This plate closes the back of a robot's elbow and carries three wrist motors, 5.3 kg together. Places are (left, up) in mm from the forearm axis.

**Elbow, in front:** cover openings of 89 mm at (0, 0), 58 mm at (64.5, 0), and (−48, 66) to (89, 115). M6 threads: (−38, −38), (38, −39), (105, ±35), (−38, 48), (84, 52), (−50, −10). Dowels, 6 mm: (−16, 52), (62, 52).

**Behind:**
- Motor at (64.5, 0): pilot 50, four M5 at 45° on a 70 circle; its 49.5 mm pinion comes out with it.
- Shaft at (0, 0): bearing 32 × 7, seal 28 × 4.
- Motor bridge: four M5 at 45° on a 70 circle about (0, 0), dowels (±14, −29).
- Motor slide: M5 at (±37, 60), (±37, 94).
- Cable bush: 44 mm at (70, 90).
- Terminal blocks: M4 at (104, 60), (128, 60), and 82 lower.
- Earth lug: M4 at (128, 44), on bare metal.
- Sheet box, inside (−58, −49) to (142, 122), screwed on.

Grease in the two round openings; the cable opening above them is dry, and so is all behind. 300 yearly.

One plate carries the motors and the shaft's bearing, and two dowels place them all on the elbow. It is milled from 6061-T6, tumbled and painted; at 300 a year no pattern is needed.

The shaft sets the thickness. An 8 mm deep bearing seat and a 4 mm seal seat make 12 mm. The outline fills the box, 200 × 171 mm, and leaves at least 4.5 mm of gasket land from the elbow's openings to its edge, and 3.2 mm to the nearest M6 hole.

The first motor's seat is 50.04 mm and goes right through, so its pinion passes. An O-ring groove round it keeps the grease in front. The M5 threads of motor and bridge and the bridge's dowel holes go right through too: thread lock on the screws and the press fit of the dowels close them.

The M6 heads sink 6.5 mm into the plate, below its rear face, where motors and brackets sit. Dowel holes toward the elbow have 0.03 mm of play, so the plate comes off and returns to its place. M4 threads in three edges hold the box, which then needs no flanges at its front.

The model, in build123d:

```python
"""Motor plate. x points forward, y left and z up. The origin lies on the elbow's joint:
the forearm axis is at y = 0, z = 130, and the plate's front face at x = -10."""

import math
from typing import NamedTuple
from build123d import *

class Holes(NamedTuple):
    """Round cuts along an axis, entered at top. kind: drill, tap, ream, spot (flat floor), mill (circled), seat (a fit, with a lead-in),
    cup (it ends in the drill's point), flute (open outward from z), groove (for an O-ring of that bore), cast (in the pattern)."""
    axis: str
    top: float
    bottom: float
    at: list
    d: float
    kind: str = "drill"


class Pocket(NamedTuple):
    """A milled face or recess from top down to bottom, between two corners, with corner radius r."""
    axis: str
    top: float
    bottom: float
    low: tuple
    high: tuple
    r: float = 0


class Servo(NamedTuple):
    side: float
    length: float
    flange: float
    pilot: float
    pilot_l: float
    circle: float
    screw: float
    shaft: float
    reach: float
    key: float


class Gear(NamedTuple):
    module: float
    teeth: int
    low: float
    high: float


def ring(d, n, start=0, centre=(0, 0)):
    """n places on a bolt circle."""
    turns = [math.radians(start + 360 * k / n) for k in range(n)]
    return [(centre[0] + d / 2 * math.cos(t), centre[1] + d / 2 * math.sin(t)) for t in turns]


def corners(u, v, centre=(0, 0)):
    return [(centre[0] + i * u / 2, centre[1] + j * v / 2) for i, j in ((1, 1), (-1, 1), (-1, -1), (1, -1))]


RISE = 130
PITCH = {3: 0.5, 4: 0.7, 5: 0.8, 6: 1, 8: 1.25, 10: 1.5, 12: 1.75, 16: 2, 25: 1.5, 36: 1.5}
CLEAR = {3: 3.4, 4: 4.5, 5: 5.5, 6: 6.6, 8: 9, 10: 11, 12: 13.5, 16: 18}
LEAD_IN = 0.8
EDGE = 0.5
SLIP = 0.04
RING_SLIP = 0.02
GROOVE_W = 2.7
GROOVE_D = 1.5
PIN_PLAY = 0.03  # of a dowel in the piece that comes off
WRIST_MOTOR = Servo(60, 165, 7, 50, 3, 70, 5, 14, 30, 5)
J4_WHEEL, J4_PINION = Gear(1.5, 55, 4, 16), Gear(1.5, 31, 3, 17)  # the pinion passes through the seat of its motor
B6804 = (20, 32, 7)
DOWEL = (6, 16)
J5_SEAL = (22, 28, 4)
FORE_AXIS = [(0, RISE)]
CASE_BACK = -10
J4_MOTOR_Y = J4_WHEEL.module * (J4_WHEEL.teeth + J4_PINION.teeth) / 2
PLATE_TAPS = Holes("X", CASE_BACK, CASE_BACK + 16, [(-38, 92), (38, 91), (105, 95), (105, 165), (-38, 178), (84, 182), (-50, 120)], 6, "tap")
PLATE_DOWELS = Holes("X", CASE_BACK, CASE_BACK + 9, [(-16, 182), (62, 182)], DOWEL[0], "ream")
MOTOR_PLATE_X = CASE_BACK - 12
PLATE_LOW, PLATE_HIGH, PLATE_CORNER = (-58, 81), (142, 252), 2  # y, z
PLATE_HOLES = Holes("X", MOTOR_PLATE_X, CASE_BACK, PLATE_TAPS.at, CLEAR[6])
PLATE_SPOTS = Holes("X", MOTOR_PLATE_X, MOTOR_PLATE_X + 6.5, PLATE_TAPS.at, 11, "spot")
PLATE_DOWEL_HOLES = Holes("X", MOTOR_PLATE_X, CASE_BACK, PLATE_DOWELS.at, DOWEL[0] + PIN_PLAY, "ream")
J4_MOTOR_SEAT = Holes("X", MOTOR_PLATE_X, CASE_BACK, [(J4_MOTOR_Y, RISE)], WRIST_MOTOR.pilot + SLIP, "seat")
J4_MOTOR_GROOVE = Holes("X", MOTOR_PLATE_X, MOTOR_PLATE_X + GROOVE_D, J4_MOTOR_SEAT.at, WRIST_MOTOR.pilot + 3, "groove")
J5_REAR_SHOULDER = MOTOR_PLATE_X + B6804[2]
J5_BEARING_SEAT = Holes("X", MOTOR_PLATE_X, J5_REAR_SHOULDER + 1, FORE_AXIS, B6804[1] + RING_SLIP, "seat")  # the ring floats as the forearm warms
J5_SEAL_SEAT = Holes("X", J5_BEARING_SEAT.bottom, CASE_BACK, FORE_AXIS, J5_SEAL[1], "seat")
J4_MOTOR_TAPS, J6_MOTOR_TAPS = (Holes("X", MOTOR_PLATE_X, CASE_BACK, ring(WRIST_MOTOR.circle, 4, 45, at), 5, "tap") for at in ((J4_MOTOR_Y, RISE), FORE_AXIS[0]))
SLIDE_TAPS = Holes("X", MOTOR_PLATE_X, CASE_BACK, corners(74, 34, (0, 207)), 5, "tap")
BRIDGE_DOWELS = Holes("X", MOTOR_PLATE_X, CASE_BACK, [(-14, 101), (14, 101)], DOWEL[0], "ream")
CABLE_WINDOW = Holes("X", MOTOR_PLATE_X, CASE_BACK, [(70, 220)], 44, "mill")  # lined with a bush
JUNCTION_FEET, SIGNAL_DROP = [(104, 190), (128, 190)], 82  # the signals have a screened block of their own, so far below that of the power
JUNCTION_TAPS = Holes("X", MOTOR_PLATE_X, MOTOR_PLATE_X + 7.5, [(y, z - drop) for drop in (0, SIGNAL_DROP) for y, z in JUNCTION_FEET], 4, "tap")
PLATE_EARTH = JUNCTION_TAPS._replace(bottom=MOTOR_PLATE_X + 8, at=[(128, 174)])  # its seat is masked from the paint
HOOD_X = MOTOR_PLATE_X + 6
HOOD_TOP_TAPS = Holes("Z", PLATE_HIGH[1], PLATE_HIGH[1] - 8, [(HOOD_X, -10), (HOOD_X, 115)], 4, "tap")
TRAY_TAPS = Holes("Y", PLATE_HIGH[0], PLATE_HIGH[0] - 8, [(HOOD_X, 115), (HOOD_X, 220)], 4, "tap")
HOOD_FAR_TAPS = Holes("Y", PLATE_LOW[0], PLATE_LOW[0] + 8, [(HOOD_X, 140), (HOOD_X, 220)], 4, "tap")


def point(axis, level, u, v):
    """The place (u, v) on the face that lies at that level along the axis."""
    return Vector({"X": (level, u, v), "Y": (u, level, v), "Z": (u, v, level)}[axis])


def outward(cut):
    """The way from which the tool, or the screw, comes."""
    return point(cut.axis, 1 if cut.top > cut.bottom else -1, 0, 0)


def slab(axis, start, end, low, high, r=0, mode=Mode.ADD):
    """Adds or cuts a block between two corners, its edges along the axis rounded."""
    with BuildPart(mode=Mode.PRIVATE) as block:
        with BuildSketch(Plane(point(axis, min(start, end), (low[0] + high[0]) / 2, (low[1] + high[1]) / 2),
                               x_dir=point(axis, 0, 1, 0), z_dir=point(axis, 1, 0, 0))):
            w, h = high[0] - low[0], high[1] - low[1]
            if r and 2 * r >= round(min(w, h), 6):
                SlotOverall(max(w, h), min(w, h), rotation=0 if w > h else 90)
            else:
                RectangleRounded(w, h, r) if r else Rectangle(w, h)
        extrude(amount=abs(end - start))
    add(block.part, mode=mode)


def cutters(holes):
    """The solids that a set of holes takes away."""
    depth = abs(holes.top - holes.bottom)
    steps = [(holes.d, -depth), (holes.d, 0)]
    if holes.kind == "tap":  # the core hole runs on three pitches past the thread
        steps = [(holes.d - PITCH[holes.d], -depth - run_on) for run_on in (3 * PITCH[holes.d], 0)] + steps
    if holes.kind == "cup":
        steps[:0] = [(0.2 * holes.d, -depth - 0.24 * holes.d)]
    if holes.kind == "seat":
        steps[1:] = [(holes.d, -LEAD_IN), (holes.d + 2 * LEAD_IN, 0)]
    with BuildPart() as cutter:
        if holes.kind == "groove":
            turn([(d + 2 * GROOVE_W, z) for d, z in steps], steps, edge=0)
        else:
            turn(steps, edge=0)
    return [Plane(point(holes.axis, holes.top, *p), z_dir=outward(holes)) * cutter.part for p in holes.at]


def machine(*cuts):
    """Takes faces and pockets, and then all holes, out of the part that is being built."""
    for cut in cuts:
        if isinstance(cut, Pocket):
            slab(*cut, mode=Mode.SUBTRACT)
    if holes := [solid for cut in cuts if isinstance(cut, Holes) for solid in cutters(cut)]:
        add(holes, mode=Mode.SUBTRACT)


def outline(outside, inside, edge=EDGE):
    """The (radius, z) corners of a turned section, with its square outer edges chamfered."""
    points = [Vector(d / 2, z) for d, z in outside + (inside[::-1] or [(0, outside[-1][1]), (0, outside[0][1])])]
    out = []
    for before, here, after in zip(points[-1:] + points, points, points[1:] + points[:1]):
        a, b = (here - before).normalized(), (after - here).normalized()
        if here.X and a.cross(b).Z > 0.99 and edge:
            c = min(edge, (here - before).length / 3, (after - here).length / 3)
            out += [here - a * c, here + b * c]
        else:
            out.append(here)
    return [(p.X, p.Y) for p in out]


def turn(outside, inside=(), edge=EDGE, mode=Mode.ADD):
    """Revolves a section about z."""
    with BuildSketch(Plane.XZ) as half:
        Polygon(*outline(list(outside), list(inside), edge), align=None)
    revolve(half.sketch, Axis.Z, mode=mode)


with BuildPart() as plate:
    slab("X", MOTOR_PLATE_X, CASE_BACK, PLATE_LOW, PLATE_HIGH, PLATE_CORNER)
    machine(CABLE_WINDOW, J4_MOTOR_SEAT, J4_MOTOR_GROOVE, J5_BEARING_SEAT, J5_SEAL_SEAT, PLATE_SPOTS, PLATE_HOLES, PLATE_DOWEL_HOLES, BRIDGE_DOWELS,
            J4_MOTOR_TAPS, SLIDE_TAPS, J6_MOTOR_TAPS, JUNCTION_TAPS, PLATE_EARTH, HOOD_TOP_TAPS, HOOD_FAR_TAPS, TRAY_TAPS)

result = plate.part
```
